This part carries rails, rack and end stop on the last 1,320 mm of a robot track. It lies on a steel tube 200 mm wide. Datum: the tube's top, on the centreline, at the joint with the previous section.

- Rails: 23 wide, centred at x = ±90, undersides 18 up, M6 every 60 from y = 30.
- Rack: 24 wide, back at x = -35, underside 18 up, M6 at x = -27 every 125 from y = 62.5 to 937.5; 6 mm pins at y = 32 and 968, drilled for through the rack once it is set to pitch and screwed down.
- End stop: four M10, at x = 8 and 36, y = 1,105 and 1,129. It takes 13 kN along the track, 62 up.

The previous section's surface is 20 up. Moving guards leave a space 310 wide and 23 high. One rail and the rack need an edge to lie against; the other rail is adjusted to suit. Rails must be straight after all joining work. 120 a year.

The previous section sets the top at 20 mm, so the question is whether 20 is enough for the threads. From the rail seat, 18 up, an M6 thread 11 deep with its drill run-out ends about 2.5 mm above the tube, so it stays blind. The stop's M10 threads use the full 20.

I cut the plate from S235 by laser, 304 wide, which leaves 3 mm to the guards on each side, and weld it to the tube. Welding bows it, so the three seats, 26 wide and 2 deep, and their threaded holes are machined afterwards. The two pin holes are drawn finished, but wait until the rack is screwed down at its pitch; they are then drilled through it, 12 deep into the plate.

The seats' edges do the locating. One rail lies against the shoulder at x = 78.5 and the rack against the one at -35. The other rail's seat leaves 1.5 mm each side, so that it can be set parallel. The edges of top and underside are broken 0.4 for the paint.

CAD program (CadQuery, mm):

```python
"""Top plate short."""

import cadquery as cq

PITCH = {3: 0.5, 4: 0.7, 5: 0.8, 6: 1, 8: 1.25, 10: 1.5, 12: 1.75, 16: 2}
EDGE_BREAK = 0.4  # open edges of castings, weldments and sheet that are neither chamfered nor tumbled are dressed as much by hand before coating
BEAM_JOINT = 6000
BEAM_END = 7320
TOP_W = 304
TOP_T = 20
SEAT_W, SEAT_DEEP = 26, 2
RAIL_X = 90
RAIL_W = 23
RAIL_PITCH = 60
RACK_L = 1000
RACK_COUNT = 7
RACK_BACK = -35
RACK_PITCH = 125
RACK_HOLE_X = 8
RACK_DOWEL = 32
RACK_PIN = (6, 32)
TRAVEL = (-1800, 4400)  # from buffer to buffer
BUFFER = 30
STRIKER_L = 85
STOP_X = 22
CARRIAGE_Y = 1996
CARRIAGE_L = 554
END_T = 6


def blind_holes(profile, points):
    """Holes turned from a profile (radius, depth), down from the seats."""
    hole = (
        cq.Workplane("XZ")
        .polyline([(r, -depth) for r, depth in profile])
        .close()
        .revolve(360, (0, 0, 0), (0, 1, 0))
        .val()
    )
    return (
        cq.Workplane("XY", origin=(0, 0, TOP_T - SEAT_DEEP))
        .pushPoints(points)
        .eachpoint(lambda loc: hole.moved(loc), True)
    )


def tapped(d, depth):
    """Profile of a blind tapped hole with the drilling under it."""
    pilot = round(d - PITCH[d] + 0.01, 1)
    end = depth + 3 * PITCH[d]
    return [(0, 0), (d / 2, 0), (d / 2, depth), (pilot / 2, depth), (pilot / 2, end), (0, end + 0.3 * pilot)]


def drilled(d, depth):
    """Profile of a blind drilled hole."""
    return [(0, 0), (d / 2, 0), (d / 2, depth), (0, depth + 0.3 * d)]


STOP_Y = CARRIAGE_Y + CARRIAGE_L + END_T + STRIKER_L + TRAVEL[1] + BUFFER
SEATS = [RAIL_X - RAIL_W / 2, -RAIL_X - SEAT_W / 2, RACK_BACK]

length = BEAM_END - BEAM_JOINT
start = BEAM_JOINT


def steps(pitch):
    return [pitch * (k + 0.5) for k in range(length // pitch)]


def under_rack(row):
    return [(RACK_BACK + RACK_HOLE_X, y) for y in row if start + y < RACK_COUNT * RACK_L]


rails = [(x, y) for x in (-RAIL_X, RAIL_X) for y in steps(RAIL_PITCH)]
pins = [y + step for y in range(0, length, RACK_L) for step in (RACK_DOWEL, RACK_L - RACK_DOWEL)]

plate = cq.Workplane("XY").box(TOP_W, length, TOP_T, centered=(True, False, False))
for x in SEATS:
    plate = plate.cut(
        cq.Workplane("XY", origin=(x, 0, TOP_T - SEAT_DEEP)).box(SEAT_W, length, SEAT_DEEP, centered=False)
    )

# Chamfers round the faces of the plate's top and underside
plate = plate.faces("<Z or >Z").edges().chamfer(EDGE_BREAK)

plate = (
    plate.cut(blind_holes(tapped(6, 11), rails))
    .cut(blind_holes(tapped(6, 11), under_rack(steps(RACK_PITCH))))
    .cut(blind_holes(drilled(RACK_PIN[0], 12), under_rack(pins)))
)

# End stop
stop_screws = (
    cq.Workplane("XY", origin=(STOP_X, STOP_Y + 46 - start, 0))
    .rarray(28, 24, 2, 2)
    .circle(10 / 2)
    .extrude(TOP_T)
)

result = plate.cut(stop_screws)
```
